Needed: 100,000 cutting blades a year for low-priced pruning shears that slice green stems against a fixed hook.

Coordinates start at the pivot axis in the shear face, with y toward the jaws; the blade lies on the -z side.

- A bush of 10.04 mm is pressed in at the pivot. The driving arm's face is at z = -3 mm, and its stud is riveted into an 8 mm hole at (-11.3, -11.3), below the shear face.
- The hook's edge passes through (-16.5, 13.5), (-23.4, 23.8), (-27.9, 33.3) and (-31, 54). When shut, the cutting edge must lie at least 1 mm past it from y = 20 to the tip.
- A 3 mm lock pin at (14, -13.5) must hold the blade shut against 85 N. It slides in along a line 16 degrees off y toward -x, and the load must not push it back.
- Opening ends after 35 degrees on a fixed face from (3.3, -14.8) to (5.3, -17.5).
- The stem resists with up to 1,056 N at 27 mm. The owner resharpens the edge.

A keen edge at a low price points to low-alloy tool steel: O1, blanked from strip, hardened to 57 HRC and ground to 3 mm. A PTFE lacquer slows rust and sheds sap.

The edge is a convex arc, so it slices along the stem as it closes. Its 20 degree bevel is about 8 mm wide and lies on the face away from the hook, where a sharpening stone can reach it.

Where the edge ends near the pivot, a sharp corner would concentrate the cutting load. A round-bottomed relief 4 mm wide replaces it, leaving 5.5 mm of steel to the bush's hole.

The heel carries a 3 mm tooth for the lock pin. Its face is parallel to the pin's slide, so the load has no component along it. The opening blow goes to the solid flank beside the tooth. Both ends of that flank are rounded by 1 mm.

CAD program (CadQuery, mm):

```python
"""Blade."""

from math import atan2, cos, degrees, radians, sin, tan
import cadquery as cq

STEEL = 3  # blade below, hook above
SLEEVE_SEAT = 10
REAR_RIM = 14
BLADE_STUDS, BLADE_STUD_D = [(-11.3, -11.3)], 8
COUNTERSINK = 0.7
WHEEL_OVER = 1  # a ground face runs on so far past its line
BLADE_BEVEL, BLADE_LAND = 20, 0.05
LOCK = cq.Location((14, -13.5, 0), (0, 0, 1), 16)
PIN_D = 3


def on_lock(x, y):
    return (LOCK * cq.Location((x, y, 0))).toTuple()[0][:2]


def polar(radius, angle):
    return radius * cos(radians(angle)), radius * sin(radians(angle))


BLADE_EDGE = [(-33.2, 52.8), (-29.5, 29), (-11.5, 5)]  # an arc
RUNOUT_W, RUNOUT_TURN = 4, 210  # round-bottomed relief in which the edge runs out
BLADE_TAIL = [(-16.5, -2.5), (-19.5, -11), (-17.5, -17.3), (-11, -22), (-4, -21.5)]
TOOTH = [polar(REAR_RIM, -45), on_lock(PIN_D / 2 + 0.05, 1.7), on_lock(PIN_D / 2 + 0.05, -1.3)]  # flank, root and tip
TOOTH_ROUND = 1


def bevel(z, angle):
    """What is ground off below the cutting edge, from height z downward, drawn on past the tip."""
    arc = cq.Edge.makeThreePointArc(*[cq.Vector(x, y, 0) for x, y in BLADE_EDGE])
    center, radius = arc.arcCenter(), arc.radius()
    tip, root = [degrees(atan2(y - center.y, x - center.x)) % 360 for x, y in (BLADE_EDGE[0], BLADE_EDGE[-1])]
    start = tip - 3
    slope = tan(radians(angle))
    bottom = -STEEL - 0.2
    section = [
        (radius + WHEEL_OVER, z + WHEEL_OVER * slope),
        (radius - (z - bottom) / slope, bottom),
        (radius + WHEEL_OVER, bottom),
    ]
    return (
        cq.Workplane("XZ")
        .polyline(section)
        .close()
        .revolve(root - start, (0, 0, 0), (0, 1, 0))
        .rotate((0, 0, 0), (0, 0, 1), start)
        .translate(center)
    )


# The curves of the blade's tail, heel and back, closed by the arc of its edge
blank = (
    cq.Workplane("XY")
    .moveTo(*BLADE_EDGE[-1])
    .lineTo(*BLADE_TAIL[0])
    .spline(BLADE_TAIL[1:], includeCurrent=True)
    .lineTo(*polar(REAR_RIM, -102))
    .spline([polar(REAR_RIM, -83), polar(REAR_RIM, -64), TOOTH[0]], includeCurrent=True)
    .lineTo(*TOOTH[1])
    .lineTo(*TOOTH[2])
    .lineTo(*on_lock(3.7, 0.5))
    .lineTo(*on_lock(3.3, 9))
    .lineTo(*on_lock(3.7, 16))
    .spline([(10, 10.5), (4, 18.5), (-3, 25), (-16, 36.5), (-23, 43.5), (-31.2, 53.2)], includeCurrent=True)
    .lineTo(*BLADE_EDGE[0])
    .threePointArc(*BLADE_EDGE[1:])
    .close()
    .extrude(-STEEL)
)

# The relief at the root of the edge
runout = (
    cq.Workplane("XY", origin=(*BLADE_EDGE[-1], 0))
    .transformed(rotate=(0, 0, RUNOUT_TURN))
    .center(RUNOUT_W, 0)
    .slot2D(3 * RUNOUT_W, RUNOUT_W)
    .extrude(-STEEL)
)

flank, root = [cq.selectors.NearestToPointSelector((x, y, -STEEL / 2)) for x, y in TOOTH[:2]]

blade = (
    blank.cut(runout)
    .edges("|Z")
    .edges(flank + root)
    .fillet(TOOTH_ROUND)
    .pushPoints([(0, 0)])
    .hole(SLEEVE_SEAT)
    .pushPoints(BLADE_STUDS)
    .cskHole(BLADE_STUD_D, BLADE_STUD_D + 2 * COUNTERSINK, 90)
    .cut(bevel(-BLADE_LAND, BLADE_BEVEL))
)

result = blade
```
